A chip basket sits on the floor of a coolant tank and is lifted out daily. Coolant runs into it from a spout through a mouth in one end. The basket fits either way round, so there is a second mouth in the other end, and chips must not wash out there. This part stands at that end, holds the basket up to the spout and covers the idle mouth.

The basket is 400 mm long, 300 mm wide and 150 mm high. Each mouth is 262 mm wide and reaches from 62 to 107 mm above the tank floor. The part's face belongs 403 mm from the end of the spout's cheeks. Coolant normally stands about 80 mm deep. The lid is 175 mm above the floor, and behind the part is 280 mm of free tank.

The basket is lowered by hand, full of drips and often 10 mm out of line. One per tank, 150 a year.

One folded plate can be stop, shutter and guide. It is laser cut from 3 mm S235, bent once and welded upright to the tank floor.

The plate is 280 mm wide, so it overlaps the 262 mm mouth by 9 mm on each side. Standing 403 mm from the spout, it leaves the 400 mm basket 1.5 mm at each end, enough to lift freely while little can wash past.

At 100 mm the plate leans back 30° and rises to 126 mm. That flare is 15 mm deep and catches a basket that comes down 10 mm out of line. The top 7 mm of the mouth therefore faces the flare, where the gap opens to about 5.5 mm. That is above the usual coolant level, so I accept it in exchange for an early lead-in. The plate's top stays 49 mm below the lid.

CAD program (FreeCAD, mm):

```python
"""Basket stop."""

import FreeCAD as App
import Part
from FreeCAD import Vector

SHEET = 3
NEST_H = 100
NEST_FLARE = (15, 26)
BASKET_STOP_W = 280


def folded(points, t):
    """The section of a strip with one bend to the left, in the XZ plane. Its metal lies to the left of the line through points; the inner radius is t."""
    start, bend, end = points
    ways = [(bend - start).normalize(), (end - bend).normalize()]
    a, b = [Vector(-w.z, 0, w.x) for w in ways]
    centre = bend + (a + b) * (2 * t / (1 + a.dot(b)))
    middle = (a + b).normalize()
    outer = [centre - d * (2 * t) for d in (a, middle, b)]
    inner = [centre - d * t for d in (b, middle, a)]
    back_start = start + a * t
    back_end = end + b * t
    section = Part.Wire([
        Part.LineSegment(start, outer[0]).toShape(),
        Part.Arc(*outer).toShape(),
        Part.LineSegment(outer[2], end).toShape(),
        Part.LineSegment(end, back_end).toShape(),
        Part.LineSegment(back_end, inner[0]).toShape(),
        Part.Arc(*inner).toShape(),
        Part.LineSegment(inner[2], back_start).toShape(),
        Part.LineSegment(back_start, start).toShape(),
    ])
    return Part.Face(section)


def across(section, width):
    return section.translated(Vector(0, -width / 2, 0)).extrude(Vector(0, width, 0))


width = BASKET_STOP_W

result = across(folded([Vector(0, 0, 0), Vector(0, 0, NEST_H), Vector(-NEST_FLARE[0], 0, NEST_H + NEST_FLARE[1])], SHEET), width)
Part.show(result)
```
